- Holds a hobby servo in a hinge body and completes the body's end face.
- Datum: servo shaft along y through the origin, output toward -y; x toward the end face, z up.
- Servo: case 40.4 x 19.8 mm, shaft 10 mm from one end. Lugs 54.5 x 18 mm, holes 48 x 10 mm, one bolt per lug. The lugs' underside must lie at y = -10. The case's tilt about the shaft is free.
- A fork arm at y = -24 is already in place when the servo goes in or out. The servo is 40 mm tall along its shaft.
- Pivot bracket: flange against the plane y = -8; M3 bolts at x = 29.5, z = 13.5 and -29.5.
- Next link: face at x = 36, from z = -34 to 18; M3 bolts at y = -15, z = 7 and -23. Nothing may hang below z = -34, the floor.
- A plug passes the end face at y = -19 to -11, z = -4.5 to 1.5.
- Loads: 0.40 N m about the shaft, 20 N along it. Indoors, 300 a year.

The tilt comes first. Level, the tail lug reaches x = 37.4 and hits the end face. Upright, it hangs 3.4 mm below the floor line. At 47.5° it stays clear of both.

An L of 2 mm 5052-H32, laser-cut with one bend, gives the seat and the end face. The servo cannot enter along its shaft, with 14 mm free for 40 mm of servo, so the seat is open on its lower side. The servo slides in sideways and stops against the upper flank, which sets the shaft's position. Each end has 0.2 mm of play.

What remains beside the case is a rail 4.1 mm wide. With 20 N on the shaft, the near lug takes about 14 N, and bending and twist there combine to about 120 MPa, under the 160 MPa yield. A brace runs from the rail to the top of the end face.

The bracket's two holes are a close 3.1 mm and the rest 3.3 mm. Most lie near the bend, so they are drilled after it.

The part in FreeCAD (millimetres):

```python
"""Servo carrier."""

import math
import FreeCAD as App
import Part
from FreeCAD import Vector

SHEET = 2
BEND_R = 2  # one thickness, the least for 5052
M3_CLEAR, M3_CLOSE = 3.3, 3.1  # a screw in close holes locates what it joins
FACE = 52  # side of the square joining face
HALF_LENGTH = 36  # axis to the joining face
FACE_Z = -8  # the face's centre lies below the axis
TOP, BOTTOM = FACE_Z + FACE / 2, FACE_Z - FACE / 2
PLATE_X = HALF_LENGTH - SHEET  # inner side of an end plate
BEND_X = PLATE_X - BEND_R  # where the seat runs into the bend
JOIN_PITCH = 30
JOIN_HOLES = [(y * JOIN_PITCH / 2, FACE_Z + z * JOIN_PITCH / 2) for z in (1, -1) for y in (-1, 1)]
CROSS_WIDE = 20
WINDOW_R = 2
HEAD_R = 10.5
UPPER_KNEE_X = 17
BAR_SLOPE = (TOP - HEAD_R) / (BEND_X - UPPER_KNEE_X)
BOLT_X = 29.5
UPPER_BOLT_Z = 13.5
SPLIT_Y = -8  # where carrier and pivot bracket meet
SEAT_Y = SPLIT_Y - SHEET  # the servo's lugs lie here
CARRIER_EDGE_Y = -28
BRACE_FOOT_X, BRACE_TOP_X = 15, 31  # the ends of the brace's sloping upper edge
EAR_HOLES = [(BOLT_X, UPPER_BOLT_Z), (BOLT_X, 2 * FACE_Z - UPPER_BOLT_Z)]
CARRIER_WINDOW_Y = -23.5
SERVO_ANGLE = 47.5
CROWN_R, RAIL, BRACE_RAIL, BRACE_X = 19.5, 14, 16, 28  # the rails are measured from the servo's centre line
SEAT_PLAY = 0.2  # at each end of the servo; its upper flank lies against the seat, which sets its shaft in line with the pivot
TOE_R = 8
SERVO_L, SERVO_W, SERVO_NOSE = 40.4, 19.8, 10
SERVO_MID = SERVO_L / 2 - SERVO_NOSE
LUG_PITCH = 48
LUG_ROW = 10
LUG_HOLES = [(SERVO_MID + x * LUG_PITCH / 2, y * LUG_ROW / 2) for x in (-1, 1) for y in (1, -1)]


def moved(point, by, angle):
    """A point in a side view, so far along a direction."""
    return point[0] + by * math.cos(math.radians(angle)), point[1] + by * math.sin(math.radians(angle))


def beside_servo(along, across):
    """A point of the servo's frame in the carrier's side view."""
    return moved(moved((0, 0), along, -SERVO_ANGLE), across, 90 - SERVO_ANGLE)


def on_rail(across, x=None, z=None):
    """The point at x or z on a line that runs beside the servo."""
    s, c = math.sin(math.radians(SERVO_ANGLE)), math.cos(math.radians(SERVO_ANGLE))
    return (x, (across - x * s) / c) if z is None else ((across - z * c) / s, z)


def folded():
    """The folded sheet, a little taller than the carrier at both ends."""
    z = BOTTOM - 1
    bend_y = SEAT_Y - BEND_R
    centre, up = Vector(BEND_X, bend_y, z), Vector(0, 0, 1)
    plate = Part.makePolygon([
        Vector(PLATE_X, bend_y, z), Vector(PLATE_X, CARRIER_EDGE_Y, z),
        Vector(HALF_LENGTH, CARRIER_EDGE_Y, z), Vector(HALF_LENGTH, bend_y, z)])
    outer = Part.makeCircle(BEND_R + SHEET, centre, up, 0, 90)
    seat = Part.makePolygon([
        Vector(BEND_X, SPLIT_Y, z), Vector(-CROWN_R, SPLIT_Y, z),
        Vector(-CROWN_R, SEAT_Y, z), Vector(BEND_X, SEAT_Y, z)])
    inner = Part.makeCircle(BEND_R, centre, up, 0, 90)
    section = Part.Wire(plate.Edges + [outer] + seat.Edges + [inner])
    return Part.Face(section).extrude(Vector(0, 0, FACE + 3))


def side_points(points):
    """Points (x, z) of a side view, in the XZ plane."""
    return [Vector(x, 0, z) for x, z in points]


def side_profile():
    """Side view of the carrier, extruded: the slanted seat, open below, the brace above it and the end plate."""
    half, nose, tail = SERVO_W / 2, -SERVO_NOSE - SEAT_PLAY, SERVO_L - SERVO_NOSE + SEAT_PLAY
    crown = [beside_servo(-math.sqrt(CROWN_R**2 - across**2), across) for across in (-half, 0, RAIL)]
    brace_z = HEAD_R - 4.5
    toe = on_rail(-half, z=BOTTOM)
    plate_end = HALF_LENGTH + 1
    depth = Vector(0, -FACE, 0)

    arc = Part.Arc(*side_points(crown)).toShape()
    outline = Part.makePolygon(side_points([
        crown[2], on_rail(RAIL, z=HEAD_R), (BRACE_FOOT_X, HEAD_R), (BRACE_TOP_X, TOP),
        (plate_end, TOP), (plate_end, BOTTOM), toe,
        beside_servo(tail, -half), beside_servo(tail, half),
        beside_servo(nose, half), beside_servo(nose, -half), crown[0]]))
    seat = Part.Face(Part.Wire([arc] + outline.Edges)).extrude(depth)
    seat = seat.makeFillet(TOE_R, [
        e for e in seat.Edges
        if abs(e.CenterOfMass.x - toe[0]) < 0.01 and abs(e.CenterOfMass.z - BOTTOM) < 0.01])

    corner = on_rail(BRACE_RAIL, z=brace_z)
    triangle = side_points([
        corner, on_rail(BRACE_RAIL, x=BRACE_X),
        (BRACE_X, brace_z + BAR_SLOPE * (BRACE_X - corner[0]) - 1), corner])
    window = Part.Face(Part.makePolygon(triangle)).extrude(depth)
    window = window.makeFillet(0.8, [e for e in window.Edges if e.BoundBox.YLength > 1])
    return seat.cut(window)


def carrier_window():
    """The window in the end face; it runs right through the bend."""
    wide = CROSS_WIDE + 1
    window = Part.makeBox(
        BEND_R + SHEET, SPLIT_Y + 1 - CARRIER_WINDOW_Y, wide,
        Vector(BEND_X, CARRIER_WINDOW_Y, FACE_Z - wide / 2))
    return window.makeFillet(WINDOW_R, [
        e for e in window.Edges
        if abs(e.CenterOfMass.y - CARRIER_WINDOW_Y) < 0.01 and e.BoundBox.XLength > 1])


carrier = folded().common(side_profile()).removeSplitter()
if carrier.ShapeType != "Solid":
    carrier = carrier.Solids[0]
carrier = carrier.makeFillet(1, [
    e for e in carrier.Edges
    if abs(e.CenterOfMass.y - CARRIER_EDGE_Y) < 0.01 and e.BoundBox.XLength > 1])

cutters = [carrier_window()]
for y, z in JOIN_HOLES:
    if y < 0:
        cutters.append(Part.makeCylinder(M3_CLEAR / 2, SHEET, Vector(PLATE_X, y, z), Vector(1, 0, 0)))
for x, z in EAR_HOLES:
    cutters.append(Part.makeCylinder(M3_CLOSE / 2, SHEET, Vector(x, SEAT_Y, z), Vector(0, 1, 0)))
for x, z in [beside_servo(*hole) for hole in LUG_HOLES]:
    cutters.append(Part.makeCylinder(M3_CLEAR / 2, SHEET, Vector(x, SEAT_Y, z), Vector(0, 1, 0)))

for cutter in cutters:
    carrier = carrier.cut(cutter)

result = carrier.removeSplitter()
Part.show(result)
```
